Background: a small brushed motor drives the ball feed of a table tennis launcher through spur gears. This is the first gear, on the motor's shaft. Heights are from a fixed boss that lies under the shaft's end.

- The motor hangs shaft down. Its face boss ends at 10.5 mm.
- Shaft: 2.3 mm, tip 3 mm below the boss's top, inside a hole in it. A flat, 0.85 mm from the axis, runs up from the tip to 6.5 mm.
- Mating wheel: acetal, 48 teeth, module 0.8, profile shift -0.3, teeth from 3.5 to 7.5 mm, axis 24 mm away.
- Ratio 4:1.
- Up to 6,000 rpm and 12 mN·m, in both directions.
- It must not creep up against the motor or drop off the shaft.
- Quiet, dry running; 4,000 a year.

With 4:1 to 48 teeth, the pinion has 12. That few would be undercut at standard form. A shift of +0.3 avoids it, since (17 - 12) / 17 = 0.29, and it matches the wheel's -0.3 at 24 mm.

The load is small: 12 mN·m at 4.8 mm radius is 2.5 N. Noise and wear matter more, so it is PA6 against the acetal wheel, moulded with teeth and bore in the same steel.

It is 8 mm long, from 0.5 to 8.5 mm, so it covers the wheel's teeth with room at both ends. The bore is 0.08 mm under the shaft's size, for a press. Its lower 6 mm is D-shaped and the rest is round. The end of the shaft's flat therefore stops the pinion from moving up, and the fixed boss 0.5 mm below stops it from dropping off. A chamfer at the top guides the shaft in.

The part in OpenSCAD (millimetres):

```openscad
/*
Motor pinion. Its lower end lies on z = 0, 0.5 mm above the fixed boss.

The constants in _Z are heights above the table, where the fixed boss ends at 172 and the motor's face lies at GEAR_PLATE_Z[1].
*/

$fn = 96;
eps = 0.01;

PRESS = 0.08;
MODULE = 0.8;
PINION = 12;
SHIFT = 0.3;
MOTOR_PINION_Z = [172.5, 180.5];
GEAR_PLATE_Z = [182.5, 185];
MOTOR_SHAFT = [2.3, 16];
MOTOR_FLAT = 0.85;  // 2.0 across the flat, whose upper end stops the pinion
MOTOR_FLAT_L = 9.5;

function polar(at, r, angle) = at + r * [cos(angle), sin(angle)];

// Points on the arc from a through b to c.
function arc(a, b, c, steps = 12) =
    let (
        u = b - a,
        v = c - a,
        centre = a + [v.y * (u * u) - u.y * (v * v), u.x * (v * v) - v.x * (u * u)] / (2 * cross(u, v)),
        p = a - centre,
        q = c - centre,
        start = atan2(p.y, p.x),
        sweep = atan2(cross(p, q), p * q)
    )
    [for (i = [0 : steps]) polar(centre, norm(p), start + sweep * i / steps)];

// A circle with a flat toward +x.
module dee(d, flat) {
    difference() {
        circle(d = d);
        translate([flat, -d]) square([d, 2 * d]);
    }
}

// An involute gear of 20 degrees, a tooth on +x, thinned by 0.08 modules for backlash.
module teeth(count, size = MODULE, shift = 0) {
    pressure = 20;
    pitch = size * count / 2;
    base = pitch * cos(pressure);
    tip = pitch + size * (1 + shift);
    root = pitch - size * (1.25 - shift);
    foot = max(base, root);
    middle = (foot + tip) / 2;

    function involute(a) = tan(a) - a * PI / 180;
    function half(r) = 180 / PI * ((PI / 2 + 2 * shift * tan(pressure) - 0.08) / count
        + involute(pressure) - involute(acos(base / max(r, base))));
    function flank(r, side, turn) = polar([0, 0], r, turn + side * half(r));

    polygon([
        for (k = [0 : count - 1])
            let (turn = k * 360 / count)
            each concat(
                root < base ? [flank(root, -1, turn)] : [],
                arc(flank(foot, -1, turn), flank(middle, -1, turn), flank(tip, -1, turn)),
                arc(flank(tip, 1, turn), flank(middle, 1, turn), flank(foot, 1, turn)),
                root < base ? [flank(root, 1, turn)] : []
            )
    ]);
}

height = MOTOR_PINION_Z[1] - MOTOR_PINION_Z[0];
flat = GEAR_PLATE_Z[1] - MOTOR_SHAFT[1] + MOTOR_FLAT_L - MOTOR_PINION_Z[0];
bore = MOTOR_SHAFT[0] - PRESS;
chamfer = 0.7;
chamfer_r = (MOTOR_SHAFT[0] + 1) / 2;

difference() {
    linear_extrude(height) teeth(PINION, shift = SHIFT);

    // Bore with the flat, round above it
    translate([0, 0, -eps])
        linear_extrude(flat + 2 * eps) dee(bore, MOTOR_FLAT - PRESS / 2);
    translate([0, 0, flat])
        cylinder(d = bore, h = height - flat + eps);

    // Chamfer at the upper end
    translate([0, 0, height - chamfer])
        cylinder(r1 = chamfer_r - chamfer, r2 = chamfer_r + eps, h = chamfer + eps);
}
```
